A pallet-wrapping vehicle feels its way round the load with a wheel on a long arm. The arm must come off for transport; this part is the fixed root that it slides on to. Distances run from the arm tube's end, inward to the vehicle.

- Arm: steel tube, 36 x 26 mm inside with 2 mm corner radii.
- Two M8 bolts pass through one of the side walls, which stand 36 mm apart, at mid-height, 20 and 70 mm back from the tube's end.
- The root hangs under an 8 mm steering plate that begins 6 mm past the tube's end. Its underside is level with the tube's inner top face. Its rear edge is 17 mm from the tube's axis, on the side away from the bolts.
- At full lock a rubber-like buffer meets that rear side about 44 mm past the tube's end.
- A snagged wheel can pull with 800 N, 385 mm out from the tube's end.
- 200 a year.

Taking the arm off with two bolts asks for threads thick enough to use often, so the root is solid: a 35 x 25 mm flat bar of S235, sawn to 175 mm and tapped M8 through at both bolts. It goes 90 mm into the tube and leaves 79 mm under the steering plate for welding.

The bar is 1 mm smaller than the tube each way. It is set against the tube's top and its bolted wall, so the bolts pull steel on steel without bending the wall. The corners are rounded at 2 mm to match the tube.

On the other side the bar is flush with the plate's edge, which gives the buffer a flat face to land on.

The weakest place is the inner bolt hole. There 800 N at 365 mm gives 292 N m; on 3.5 cm³ that is 84 MPa, well under the 235 MPa yield, even if the tube carried nothing.

CAD program (CadQuery, mm):

```python
"""Arm stub.

x runs inward to the vehicle from the bar's end inside the tube, so the tube's end is at x = 90; z is up, and the bolted wall is on the -y side.
ARM_BOLTS and STUB_X count from the wheel's axis, 385 out from the tube's end.
"""

import cadquery as cq

TUBE_R = 4
ARM_WALL = 2
ARM_BOLTS = (315, 365)
STUB, STUB_X, STUB_PLAY = (35, 25), (295, 470), 0.5

bolt_holes = (
    cq.Workplane("XZ")
    .pushPoints([(x - STUB_X[0], -STUB_PLAY) for x in ARM_BOLTS])
    .circle(8 / 2)
    .extrude(STUB[0], both=True)
)

stub = (
    cq.Workplane("XY")
    .box(STUB_X[1] - STUB_X[0], STUB[0], STUB[1], centered=(False, True, True))
    .edges("|X")
    .fillet(TUBE_R - ARM_WALL)
    .cut(bolt_holes)
)

result = stub
```
